A spray tank of 2 mm stainless sheet needs a threaded outlet in its floor.

- It takes a shut-off valve with a G1/2 male thread, 12 mm long. The valve seals by a ring held in its face, on a flat round the thread.
- Joined to the sheet for good, and tight from the first fill.
- Nothing may stand up inside the tank, or liquid stays behind.
- Carries the valve and hose end, 0.4 kg, and about 0.05 bar of liquid.
- The valve may be changed several times in the machine's life.
- In contact with crop chemicals all day. One per tank, 150 a year.

A thread cannot be cut in 2 mm sheet, so a turned boss carries it. It is 304, like the tank, so the two weld together and resist the same liquids.

A 25 mm spigot, 2 mm long, drops into a hole in the floor and centres the boss while it is welded. It is exactly as long as the sheet is thick, so it ends flush inside and holds no liquid back.

Outside, the body is 32 mm across and 12 mm long. Its shoulder rests on the sheet and gives the weld 3.5 mm of step. The G1/2 thread runs right through, 14 mm in all, so the valve's 12 mm stud screws fully home. The stud is stainless too, and dry stainless threads can seize on each other, so it gets anti-seize paste each time a valve is fitted. The end face leaves a flat about 5 mm wide round the thread for the sealing ring. The outer edge has a 0.5 mm chamfer.

The part in CadQuery (millimetres):

```python
"""Outlet socket. Origin on the outer face of the tank's floor; +z points out of the tank, which is down in use."""

import cadquery as cq

SKIN = 2
WIDE_D = 20.96
SOCKET_L = 12
OUTLET_D = 32
OUTLET_SPIGOT = 25

outside = OUTLET_D
spigot = OUTLET_SPIGOT
port = WIDE_D

result = (
    cq.Workplane("XY")
    .circle(outside / 2)
    .extrude(SOCKET_L)
    .faces(">Z")
    .edges()
    .chamfer(0.5)
    .union(cq.Workplane("XY").workplane(offset=-SKIN).circle(spigot / 2).extrude(SKIN))
    .cut(cq.Workplane("XY").workplane(offset=-SKIN).circle(port / 2).extrude(SKIN + SOCKET_L))
)
```
